A drone's battery slides nose first into a bay with a low ceiling. Its tray, with a cell and a charging board inside, needs a permanent lid.

Datum: middle of the tray's front edge, at rim height; y toward the tail.

- The rim is 33.4 mm wide. A higher tail wall begins at y = 75.9. The side walls are 1 mm thick. The rim is given as welded; it is moulded with an energy director for ultrasonic welding.
- The bay's ceiling is 1.3 mm above the rim.
- The front wall has a port, open at the top, from x = -4.6 to 14 at its sill, 9.5 mm below the rim. Its sides lean out by 3.5°, to x = -5.2 and 14.6 at the rim. The sockets in it end 4.9 mm below the rim.
- The board's top is 9.4 mm below the rim. It sits on pegs at x = ±12.8, y = 16.7, and must not lift when a plug is pushed in or pulled.
- The charger, which loses 0.3 W, is near x = -10, y = 8. A charge lamp is at x = -7.4, y = 16.9.
- One per battery: 100,000 a year.

The ceiling leaves 1.3 mm, so the lid is a flat ABS moulding 1.0 mm thick, with everything else on its underside. ABS can be welded to a tray of the same plastic, which makes the closure permanent without screws.

The plate is 33.4 mm wide and 75.8 mm long, 0.1 mm short of the tail wall. Its front edge is bevelled from 0.4 mm up to full thickness, so it rides under the ceiling instead of catching on it.

Two 3 mm posts reach down 9.4 mm to the board above its pegs and hold it there against the pull of a plug. A tongue fills the top of the port and ends 4.8 mm below the rim, 0.1 mm above the sockets. Two small tabs near the tail fit inside the side walls; with the tongue they centre the lid for welding.

Three slots of 1.2 x 9 mm over the charger let its heat out while the battery charges outside the aircraft. A 2.4 mm hole shows the lamp.

CAD program (CadQuery, mm):

```python
"""Battery lid. z = 0 lies on the tray's rim; y = 0 lies 22.4 mm behind the tray's front edge."""

import math
import cadquery as cq

SIDES = (1, -1)
HULL_WALL = 1.5
DRAFT = 1
PLAY = 0.2
BELLY_Z = 15  # underside of the aircraft
BOARD_T = 1
FLOOR_Z = BELLY_Z + HULL_WALL
PACK_W, PACK_Y, PACK_Z, PACK_WALL, PACK_TAIL_T = 33.4, (-22.4, 55), (FLOOR_Z + 0.1, 29.4), 1, 1.5
PORT_LEAN = 3.5
CHARGER_Y = -12.1
CHARGER_Z = 19
CHARGER_PEG_X = 12.8
CHARGER_PEG_Y = 6.4
CHARGE_LAMP, CHARGE_LAMP_HOLE, PACK_VENTS_X, PACK_VENT = (-7.4, 6.6), 2.4, (-13, -10.4, -7.8), (1.2, 9, -14.5)
PLUG_W = 8.8
PLUG_H = 4.5
PLUG_Z = CHARGER_Z + BOARD_T
USB_X = 9.8
USB_W = 8.4


def lean(height, draft=DRAFT):
    return abs(height) * math.tan(math.radians(draft))


def block(x, y, bottom, top, depth):
    """A block that hangs from z = 0, with its (width, length) at the bottom and at the top."""
    return (
        cq.Workplane("XY", origin=(x, y, 0))
        .rect(*top)
        .workplane(offset=-depth)
        .rect(*bottom)
        .loft(ruled=True)
    )


PORT_X = (-PLUG_W / 2 - PLAY, USB_X + USB_W / 2)

lid_y = (PACK_Y[0], PACK_Y[1] - PACK_TAIL_T - 0.1)
plate = cq.Sketch().rect(PACK_W, lid_y[1] - lid_y[0]).vertices().fillet(1.6)
lead_in = (
    cq.Workplane("YZ")
    .polyline([(PACK_Y[0] - 1, 0), (PACK_Y[0] + 3, 2 * PACK_WALL - 0.4), (PACK_Y[0] - 1, 2 * PACK_WALL)])
    .close()
    .extrude(PACK_W, both=True)
)
lid = (
    cq.Workplane("XY")
    .placeSketch(plate.moved(cq.Location(cq.Vector(0, sum(lid_y) / 2, 0))))
    .extrude(PACK_WALL, taper=DRAFT)
    .cut(lead_in)
)

# closes the port from above
tongue_h = PACK_Z[1] - (PLUG_Z + PLUG_H + 0.1)
tongue_t = 1.1
port_w = PORT_X[1] - PORT_X[0]
port_depth = PACK_Z[1] - PLUG_Z - 0.7  # where the port has its plain width; it widens toward the rim
tongue = block(
    sum(PORT_X) / 2,
    PACK_Y[0] + 0.05 + tongue_t / 2,
    (port_w + 2 * lean(port_depth - tongue_h, PORT_LEAN), tongue_t - 2 * lean(tongue_h)),
    (port_w + 2 * lean(port_depth, PORT_LEAN), tongue_t),
    tongue_h,
)
lid = lid.union(tongue)

post_h = PACK_Z[1] - CHARGER_Z - BOARD_T
for s in SIDES:  # posts that hold the board on its pegs, and tabs that centre the lid
    post = cq.Solid.makeCone(
        3 / 2,
        3 / 2 - lean(post_h, 0.6),
        post_h,
        cq.Vector(s * CHARGER_PEG_X, CHARGER_Y + CHARGER_PEG_Y, 0),
        cq.Vector(0, 0, -1),
    )
    tab = block(
        s * (PACK_W / 2 - PACK_WALL - 0.55),
        PACK_Y[1] - PACK_TAIL_T - 3.6,
        (1 - 2 * lean(1.5), 3.6 - 2 * lean(1.5)),
        (1, 3.6),
        1.5,
    )
    lid = lid.union(cq.Workplane(obj=post)).union(tab)

lamp_hole = (
    cq.Workplane("XY")
    .center(CHARGE_LAMP[0], CHARGER_Y + CHARGE_LAMP[1])
    .circle(CHARGE_LAMP_HOLE / 2)
    .extrude(PACK_WALL)
)
vents = (
    cq.Workplane("XY")
    .pushPoints([(x, PACK_VENT[2]) for x in PACK_VENTS_X])
    .slot2D(PACK_VENT[1], PACK_VENT[0], 90)  # air for the charger
    .extrude(PACK_WALL)
)

result = lid.cut(lamp_hole).cut(vents)
```
